- Closes the top of a bay in a gantry's beam, so that the beam becomes a closed box against twisting.
- The bay is 1,150 mm long and 720 mm wide, between welded tubes. With the bottom plate the cell measures about 820 × 160 mm between the middles of tubes and plates.
- Torque in this bay: up to 21 kN m.
- Datum: the bay's middle. In one of the two bays a 12 mm pad is welded on top and tapped M6 right through at 197 mm along, ±72 mm across. The tap needs room below.
- The beam is stress-relieved in a furnace after welding.
- 40 a year, all alike.

Torque in a closed cell becomes an even shear flow: 21e6 / (2 × 820 × 160) = 80 N/mm. In 5 mm plate that is 16 MPa, far below what S235 bears. Buckling is the real limit for so wide a sheet: 6.9 × 189,800 × (5 / 720)² = 63 MPa, which leaves a factor of four. A thicker plate would twist less, but strength doesn't ask for its weight.

The plate is laser-cut to the bay's full 1,150 × 720 mm and dressed as it is fitted. Its corners are cut 15 × 15 mm. This clears the welds between the tubes and lets the bay breathe in the furnace and drain.

Two 12 mm holes lie under the pad's threads, so that drill and tap can run out. Both plates get them, which keeps one part number; in the other bay they stay unused.

The part in CadQuery (millimetres):

```python
"""Inner top plate."""

import cadquery as cq


def pair(half):
    return (-half, half)


BEAM_W = 920
BEAM_TUBE = (100, 200, 10, 15)  # width, height, wall, corner radius
CROSS_X = (-2115, -1250, 0, 1250, 2115)
BAY_TOP_T = 5
BAY_CORNER = 15  # their cut corners clear the cross tubes' welds, and vent and drain the bay
TAP_ROOM = 12
X_CHAIN_WIDE = 180
END_BOLT = 48
X_CHAIN_X = 870
CROSS_L = BEAM_W - 2 * BEAM_TUBE[0]
BAY_X = [(left + right) / 2 for left, right in zip(CROSS_X, CROSS_X[1:])]
INNER_BAY_L = CROSS_X[2] - CROSS_X[1] - BEAM_TUBE[0]
NEAR_END_SCREWS = [(X_CHAIN_X - END_BOLT - BAY_X[2], y) for y in pair(X_CHAIN_WIDE / 2 - 18)]

# dressed to its bay as it is fitted; the weld gap is left off
result = (
    cq.Workplane("XY")
    .rect(INNER_BAY_L, CROSS_L)
    .extrude(BAY_TOP_T)
    .edges("|Z")
    .chamfer(BAY_CORNER)
    .cut(
        cq.Workplane("XY")
        .pushPoints(NEAR_END_SCREWS)
        .circle(TAP_ROOM / 2)
        .extrude(BAY_TOP_T)
    )
)
```
